One of these shafts drives each of four crawler tracks on the seabed. A chain wheel outside the track frame turns it, and a sprocket in the middle pulls the track. Distances are from the track's middle plane.

- Sprocket: 12 mm thick, bore 60.3 mm, at the middle, welded on.
- Two flanged bushes, bore 50 mm, reach from 65 to 105 mm on either side. They run in water and grit; allow 1 mm of end float each way.
- Chain wheel hub: bore 45 mm, from 118 to 200 mm on the outer side, with a 14 x 9 x 70 mm key and an M12 bolt with washer.
- The drive chain runs 178 mm out and pulls 5.2 kN at the peak.
- Peak torque: 600 N m. The track pulls 4.6 kN.
- Four a year.

Everything steps down from the sprocket outward, so the shaft is turned from one bar of 316: 60 mm in the middle, journals of 49.7 mm, and a 45 mm seat for the hub. The 60 mm part ends 64 mm from the middle on both sides, 1 mm short of each bush, and that is the end float.

The overhung drive chain governs. At the step beside the hub it bends the shaft with 5.2 kN x 60 mm = 312 N m. With 600 N m of torque this makes about 70 MPa, before the notches of the step and the keyway, against about 205 at yield. Since the shaft turns under this bending, a crack can start at a sharp inner corner. All three steps therefore have a radius there: 0.4 mm beside the hub, whose bore is chamfered 0.5 mm, and 0.8 mm beside the bushes, which are chamfered 1 mm.

The keyway is 5.5 mm deep and starts 5 mm past that step. The shaft stops 1 mm inside the hub, so the washer clamps the hub and not the shaft's end.

Welding the sprocket on will bend the shaft a little. Both journals and the hub's seat are therefore ground afterwards, in one holding, so that the chain wheel runs true as well. The grinding wheel's edge is dressed to each inner corner's radius, so that it doesn't cut the corner sharp again.

CAD program (CadQuery, mm):

```python
"""Sprocket shaft."""

import cadquery as cq

PLATE_IN = 70
SHAFT_TAP = 30
TAP_D, TAP_PITCH = 12, 1.75
SHAFT_D, JOURNAL_D, HUB_SEAT_D = 60, 50, 45
BUSH_FLANGE = 5
JOURNAL_FIT = JOURNAL_D - 0.3
HUB_FIT = HUB_SEAT_D - 0.03
SHAFT_FLOAT = 1
SHAFT_SHOULDER = PLATE_IN - BUSH_FLANGE - SHAFT_FLOAT
HOUSING_OUT = 106
HUB_IN = 118
HUB_OUT = 200
KEY_W, KEY_H, KEY_L, KEY_SUNK, KEY_DEPTH = 14, 9, 70, 5.5, 158  # parallel key DIN 6885
HUB_ROOT, BUSH_ROOT = 0.4, 0.8  # radii of the inner corners: they clear the chamfers of hub and bushes, 0.5 and 1 mm


def rim(diameter, *heights):
    """Picks the circular edges of that diameter at the given heights."""
    return lambda e: (
        e.geomType() == "CIRCLE"
        and abs(e.radius() - diameter / 2) < 1e-3
        and any(abs(e.Center().z - z) < 1e-3 for z in heights)
    )


SHAFT_PROFILE = [
    (0, -HOUSING_OUT - 4),
    (JOURNAL_FIT / 2, -HOUSING_OUT - 4),
    (JOURNAL_FIT / 2, -SHAFT_SHOULDER),
    (SHAFT_D / 2, -SHAFT_SHOULDER),
    (SHAFT_D / 2, SHAFT_SHOULDER),
    (JOURNAL_FIT / 2, SHAFT_SHOULDER),
    (JOURNAL_FIT / 2, HUB_IN),
    (HUB_FIT / 2, HUB_IN),
    (HUB_FIT / 2, HUB_OUT - 1),
    (0, HUB_OUT - 1),
]

piece = (
    cq.Workplane("XZ")
    .polyline(SHAFT_PROFILE)
    .close()
    .revolve(360, (0, 0), (0, 1))
)

# inner corners
piece = piece.edges().filter(rim(JOURNAL_FIT, -SHAFT_SHOULDER, SHAFT_SHOULDER)).fillet(BUSH_ROOT)
piece = piece.edges().filter(rim(HUB_FIT, HUB_IN)).fillet(HUB_ROOT)

# outer corners
piece = piece.edges().filter(rim(SHAFT_D, -SHAFT_SHOULDER, SHAFT_SHOULDER)).chamfer(0.5)
piece = piece.edges().filter(rim(JOURNAL_FIT, HUB_IN)).chamfer(0.5)
piece = piece.edges().filter(rim(JOURNAL_FIT, -HOUSING_OUT - 4)).chamfer(2)
piece = piece.edges().filter(rim(HUB_FIT, HUB_OUT - 1)).chamfer(1)

# keyway
keyway = (
    cq.Workplane(cq.Plane(origin=(HUB_SEAT_D / 2 - KEY_SUNK, 0, KEY_DEPTH), xDir=(0, 0, 1), normal=(1, 0, 0)))
    .slot2D(KEY_L, KEY_W)
    .extrude(KEY_H)
)
piece = piece.cut(keyway)

# blind thread, drilled three pitches deeper
piece = (
    piece.faces(">Z")
    .workplane(origin=(0, 0, HUB_OUT - 1))
    .cboreHole(round(TAP_D - TAP_PITCH, 1), TAP_D, SHAFT_TAP, depth=SHAFT_TAP + 3 * TAP_PITCH)
)

result = piece
```
